The housing of a plug-on encoder, 20,000 a year, splashed with coolant outside.

Zero is its joint with the motor; plus is rearward. The motor offers a 78 mm bore, 6 mm deep, and M4 threads at (24, 40) and every quarter turn from it. The outline follows the motor's, 90 mm across flats. A shaft runs in two 6801 bearings (21 mm outside) at 1 to 6 and 7.5 to 12.5, bonded in; a 14.5 mm neck passes behind them.

A detector board lies at 12.5, outside radius 14. It has M2 screws at radius 28, ±44 degrees, a plug at radius 27, 25 degrees, and its chip at radius 20, 0 degrees. Its height sets the optical gap to the code disc, 46 mm across, whose front face turns at 15.5. A dust ring, 66.8 mm across, stands at 10 on M2.5 screws at radius 29, at 60, 180 and 300 degrees. The cap's M3 screws are at (40, 24) and every quarter turn.

The encoder's shaft lines up with the motor only if bearing bore and spigot agree. So joint face, 77.97 mm spigot and 21.02 mm bore are turned in one chucking, on an A380 die casting. The bore leaves 0.02 mm for the bond, and a lip with a 17 mm hole stops the rear bearing.

The spigot is 5 mm long. Its groove, 75.6 mm across and 2 wide, takes a 1.5 mm O-ring, squeezed by a fifth.

A 4.5 mm plate carries the M4 clearance holes and the M3 threads. Above it a 3 mm deck, with its top at 10, bears the dust ring inside a low rim. Bosses under the deck lengthen the M2.5 threads. Four posts carry the detector board: two at its screws, one under the plug, where it is pushed, and one under the chip. They are faced together at 12.5, since a cast height would vary the gap.

The part in build123d (millimetres):

```python
"""Encoder housing."""

from functools import cache
from math import cos, radians, sin, tan
from build123d import *

FRAME = 90
NOTCH, LOBE_R, NOTCH_R = 29, 5, 7  # the corners are notched to clear the mounting bolts
LOBE_A, LOBE_B = FRAME / 2 - LOBE_R, NOTCH - LOBE_R
PLATE_T = 4.5
DRAFT = 0.6
STOCK = 0.5  # machining stock on the die castings
LEAD_IN = 0.5
SEAM = 0.5  # chamfer at the encoder's joint
CLEAR = {2: 2.4, 2.5: 2.9, 3: 3.4, 4: 4.5, 6: 6.6}


def turn(point, angle):
    a = radians(angle)
    return (point[0] * cos(a) - point[1] * sin(a), point[0] * sin(a) + point[1] * cos(a), *point[2:])


def around(point, count, start=0):
    return [turn(point, start + k * 360 / count) for k in range(count)]


def slope(length, angle=DRAFT):
    return length * tan(radians(angle))


TIE_AT = around((LOBE_A, LOBE_B), 4)  # the cap's screws, over the heads of the motor's tie bolts
MOUNT_AT = around((LOBE_B, LOBE_A), 4)  # the encoder's screws
ENCODER_BEARING = (12, 21, 5)
REGISTER_D = 78
SLIP = 0.03
REGISTER_H = 5
O_GROOVE_W = 2
O_GROOVE_D = 75.6
O_GROOVE_AT = -3.5
DECK, DECK_T, RIM_R, RIM_H, ENCODER_HUB_R = 10, 3, 35.5, 1, 13.3
BEARINGS_FROM, SPACER_L, LIP_T, LIP_D, BOND = 1, 1.5, 1.2, 17, 0.02
BEARINGS_TO = BEARINGS_FROM + 2 * ENCODER_BEARING[2] + SPACER_L
TRACK_R = 20
DETECTOR_AT = 12.5
DETECTOR_SCREWS = [turn((28, 0), a) for a in (-44, 44)]  # outside the disc, where a driver reaches them
RING_R = 33.4
BOARD_SCREWS = around((29, 0), 3, 60)
LEAD_ANGLE = 25
LEAD_R = 27
DETECTOR_POSTS, POST_D = [*DETECTOR_SCREWS, turn((LEAD_R, 0), LEAD_ANGLE), (TRACK_R, 0)], 5.4
FAR = 70  # beyond every corner
CUT = Mode.SUBTRACT


def outline(corners):
    """A face from corners (x, y) or (x, y, radius)."""
    with BuildSketch() as sketch:
        Polygon(*[c[:2] for c in corners], align=None)
        for c in corners:
            if len(c) > 2:
                fillet(sketch.vertices().sort_by_distance((*c[:2], 0))[0], c[2])
    face = sketch.face()
    return face if face.normal_at().Z > 0 else -face


def lobed(inset=0):
    half, notch = FRAME / 2 - inset, NOTCH - inset
    corner = [(half, notch, LOBE_R - inset), (notch, notch, NOTCH_R + inset), (notch, half, LOBE_R - inset)]
    return outline([turn(c, 90 * k) for k in range(4) for c in corner])


def drafted(face, z0, z1, angle=DRAFT):
    """The face at z0, narrowing toward z1."""
    solid = Solid.extrude_taper(face if face.normal_at().Z > 0 else -face, (0, 0, abs(z1 - z0)), angle)
    return Pos(0, 0, z0) * (solid if z1 > z0 else solid.mirror(Plane.XY))


def turned(profile):
    """A body of revolution about z from corners (r, z) or (r, z, radius)."""
    return Solid.revolve(Plane.XZ * outline(profile), 360, Axis.Z)


def pins(places, d, z0, z1, angle=0):
    """Round bosses or holes, d across at z0 and narrowing toward z1."""
    pin = turned([(0, z0), (d / 2, z0), (d / 2 - slope(abs(z1 - z0), angle), z1), (0, z1)])
    return [Pos(x, y) * pin for x, y in places]


def seam(z, way):
    """The chamfer round the outline at the face z, which looks along way."""
    return Pos(0, 0, z) * Solid.make_cylinder(FAR, 1.8 * SEAM, Plane((0, 0, -0.9 * SEAM - way * 0.4 * SEAM))) - drafted(lobed(-SEAM), z - way * 2 * SEAM, z + way * SEAM, 45)


def ring(bore, outside, z0, z1):
    return turned([(bore / 2, z0), (outside / 2, z0), (outside / 2, z1), (bore / 2, z1)])


R_REGISTER = (REGISTER_D - SLIP) / 2
PLATE_CUT = [(FAR, 0), (R_REGISTER, 0), (R_REGISTER, LEAD_IN - REGISTER_H), (R_REGISTER - LEAD_IN, -REGISTER_H)]
R_ENCODER_SEAT = (ENCODER_BEARING[1] + BOND) / 2
ENCODER_SEAT_CUT = [(R_ENCODER_SEAT + 0.3, 0), (R_ENCODER_SEAT, 0.3), (R_ENCODER_SEAT, BEARINGS_TO), (LIP_D / 2 - 0.5, BEARINGS_TO)]
SKIRT_R = RIM_R - 2.5


@cache
def encoder_casting():
    under, nose, seat, lip = DECK - DECK_T, -REGISTER_H - STOCK, ENCODER_BEARING[1] / 2, BEARINGS_TO + LIP_T
    with BuildPart() as room:
        add(turned([(ENCODER_HUB_R - 0.4, nose), (RIM_R, nose), (RIM_R - 0.3, 0.5, 0.8), (SKIRT_R, 1), (SKIRT_R - 0.3, under, 1), (ENCODER_HUB_R + 0.3, under, 1)]))
        add(pins([(0, 0)], 2 * ENCODER_HUB_R + 2, nose, -STOCK))
        add(pins(BOARD_SCREWS, 9, under + 1, 2, 3), mode=CUT)
    with BuildPart() as part:
        add(drafted(lobed(), -STOCK, PLATE_T, 1.5))
        fillet(part.edges().group_by(Axis.Z)[-1], SEAM)
        add(turned([(0, nose), (REGISTER_D / 2 + 0.3, nose), (REGISTER_D / 2 + 0.55, 0), (RIM_R, 0), (RIM_R, PLATE_T), (RIM_R - 0.2, DECK + RIM_H),
                    (RING_R + 0.2, DECK + RIM_H), (RING_R + 0.1, DECK), (ENCODER_HUB_R + 0.2, DECK, 0.8), (ENCODER_HUB_R, lip), (0, lip)]))
        add(pins(DETECTOR_POSTS, POST_D, DECK - 1, DETECTOR_AT + STOCK, 3))
        add(room.part, mode=CUT)
        add(turned([(0, -1), (seat - 0.3, -1), (seat - 0.8, BEARINGS_TO - STOCK, 0.6), (LIP_D / 2, BEARINGS_TO - STOCK), (LIP_D / 2 + 0.1, lip), (0, lip)]), mode=CUT)
    return part.part


with BuildPart() as part:
    add(encoder_casting())
    add(turned([(0, -7), (FAR, -7), *PLATE_CUT, (SKIRT_R - 5, -REGISTER_H), (SKIRT_R - 5, 0), *ENCODER_SEAT_CUT, (0, BEARINGS_TO)]), mode=CUT)
    add(ring(O_GROOVE_D, REGISTER_D + 1, O_GROOVE_AT, O_GROOVE_AT + O_GROOVE_W), mode=CUT)
    add(pins(DETECTOR_POSTS, POST_D, DETECTOR_AT, DETECTOR_AT + 2 * STOCK), mode=CUT)  # faced, for the optical gap
    add(seam(0, -1), mode=CUT)
    add(pins(MOUNT_AT, CLEAR[4], 0, PLATE_T) + pins(TIE_AT, 3, 0, PLATE_T), mode=CUT)
    add(pins(BOARD_SCREWS, 2.5, 0, DECK) + pins(DETECTOR_SCREWS, 2, 0, DETECTOR_AT), mode=CUT)

result = part.part
```
